A tug's two sealed 12 V batteries are to be wired on the bench and then slid in from the rear as one pack. Each battery is 195 mm long, 130 mm wide and 165 mm high, weighs 11 kg, and may vary in length by a few millimetres. They stand side by side with a 9 mm foam pad between them, squeezed to 6 mm. The pack slides over a flat steel floor between guides 270 mm apart, up to a wall, and a strap closes the space 202.5 mm behind that wall. This part holds the pair together while it is carried and pushed home. Forty yearly; the hall is dry.

The pair needs a floor and a low edge all round, nothing more. I bend a shallow pan from one laser-cut blank of 1.52 mm DC01 and zinc plate it.

Inside it measures 198 × 266 mm: the battery's length plus 3 mm for its tolerance, and two widths plus the squeezed pad. Outside that makes 201 × 269 mm, which fits between the guides with half a millimetre each side.

The edges stand 24 mm high. They keep the batteries from walking, and they also stiffen the floor. Lifted by its two shorter edges with 22 kg aboard, a flat sheet of this thickness would sag more than 4 mm.

All four edges stop 4.6 mm short of the corners. The bends then need no relief cuts and the corners no welding. The underside stays smooth, so the pack slides.

CAD program (FreeCAD, mm):

```python
"""Battery pan. Both batteries are wired in it on the bench, and slide in as one pack"""

import FreeCAD as App
import Part
from FreeCAD import Vector

T16 = 1.52
TUG_BATTERY = (195, 130, 165)
BATTERY_PLAY = 3
PAD_GAP = 6
PAN = (TUG_BATTERY[0] + BATTERY_PLAY + 2 * T16, 2 * TUG_BATTERY[1] + PAD_GAP + 2 * T16, 24)


def block(span, along, depth, top, r):
    """Box from z = -depth up to top, its two top edges along Y rounded with radius r."""
    box = Part.makeBox(span, along, depth + top, Vector(-span / 2, -along / 2, -depth))
    edges = [e for e in box.Edges if e.CenterOfMass.z > top - 0.01 and abs(e.CenterOfMass.x) > span / 4]
    return box.makeFillet(r, edges)


def bent(span, along, depth):
    """Sheet bent down at both ends of its span in X, with inner radius T16."""
    outside = block(span, along, depth, 0, 2 * T16)
    inside = block(span - 2 * T16, along, depth, -T16, T16)
    return outside.cut(inside)


def pan(length, width, depth):
    """Sheet with four flanges toward -Z, its outer face on z = 0."""
    corner = 3 * T16
    sides = bent(length, width - 2 * corner, depth)
    ends = bent(width, length - 2 * corner, depth).rotated(Vector(0, 0, 0), Vector(0, 0, 1), 90)
    return sides.fuse(ends).removeSplitter()


result = pan(*PAN)
Part.show(result)
```
